Each of two wheels on a pool cleaner turns on a fixed axle that sticks out from a sliding acetal block. Distances run outward from the block's middle.
- Block: 11 mm thick, with a neck that ends at 9.7 mm. The axle must not pull out of it.
- Two ball bearings, 6.35 mm bore: one from 9.8 to 15.3 mm, the other from 45.3 to 50.8 mm. The wheel slides on by hand.
- A loose shield, 1.4 mm thick, covers the outer bearing. A DIN 6799 size 5 clip, 0.7 mm thick, holds the wheel with 0.5 mm end play.
- The hubcap's inside is at 57.3 mm.
- Load: 50 N across the axle at 49.3 mm, when the cleaner is set down on one wheel.
- Always wet, with chlorine. 80,000 a year.

Set down on one wheel, the axle bends most at the block's face: 50 N × 43.8 mm on a 6.3 mm pin, or 2,190 / 24.5 = 89 MPa. Stainless 316 carries that and resists the chlorine.

The 6.3 mm diameter leaves 0.05 mm in the bearings, so that the wheel slides on. At 80,000 a year I head the pin from wire, which wastes almost nothing, and only cut the groove on a lathe. The block is moulded round the pin. A head 9 mm across and 2 mm thick bears on the block's inner face, so that the wheel can't draw the axle out.

The clip's groove is 5 mm across and starts at 52.7 mm: bearing, shield and end play added up. It is outside the loaded length, so its smaller section does no harm. The tip is chamfered and ends at 55.8 mm, clear of the hubcap.

The part in build123d (millimetres):

```python
"""Stub axle."""

import math
from build123d import *

END_PLAY = 0.5
WHEEL_X = 96
HUB_FLOOR = 1.5
SHAFT_D = 6.3
GROOVE_D = 5
CLIP_T = 0.7
GROOVE_W = CLIP_T + 0.05
SHIELD_T = 1.4
SHAFT_END = WHEEL_X + 6.5
WHEEL_CLIP_X = WHEEL_X + HUB_FLOOR + SHIELD_T + END_PLAY
BLOCK_X = -46.7
BLOCK_W = 11


def bent(points, radii, closed):
    """Lines from point to point, with an arc at each corner that has a radius."""
    turns = []
    for k, (point, radius) in enumerate(zip(points, radii)):
        if not radius:
            turns.append((point, None, point))
            continue
        back, on = (points[k - 1] - point).normalized(), (points[(k + 1) % len(points)] - point).normalized()
        half = math.radians(back.get_angle(on)) / 2
        reach = radius / math.tan(half)
        turns.append((point + back * reach, point + (back + on).normalized() * radius * (1 / math.sin(half) - 1), point + on * reach))
    edges = []
    for k, (start, middle, end) in enumerate(turns):
        if middle is not None:
            edges.append(Edge.make_three_point_arc(start, middle, end))
        if closed or k + 1 < len(turns):
            edges.append(Edge.make_line(end, turns[(k + 1) % len(turns)][0]))
    return Wire(edges)


def outline(corners, plane=Plane.XY):
    """A flat face through corners (u, v) or (u, v, radius)."""
    return Face(bent([plane.from_local_coords(c[:2]) for c in corners], [c[2] if len(c) > 2 else 0 for c in corners], True))


def grooved(start, end, grooves):
    """The profile of a shaft with chamfered ends; each groove begins at the given place."""
    r, profile = SHAFT_D / 2, []
    for z in grooves:
        profile += [(r, z), (GROOVE_D / 2, z), (GROOVE_D / 2, z + GROOVE_W), (r, z + GROOVE_W)]
    return [(0, start), (r - 0.5, start), (r, start + 0.5), *profile, (r, end - 0.5), (r - 0.5, end), (0, end)]


AXLE_HEAD, AXLE_HEAD_T = 9, 2
AXLE_GROOVE, AXLE_END = WHEEL_CLIP_X + BLOCK_X, SHAFT_END + BLOCK_X

start = -BLOCK_W / 2
profile = [(0, start - AXLE_HEAD_T), (AXLE_HEAD / 2, start - AXLE_HEAD_T, 0.6), (AXLE_HEAD / 2, start, 0.3), (SHAFT_D / 2, start), *grooved(0, AXLE_END, [AXLE_GROOVE])[3:]]
with BuildPart() as axle:
    revolve(outline(profile, Plane.XZ), Axis.Z)

result = axle.part
```
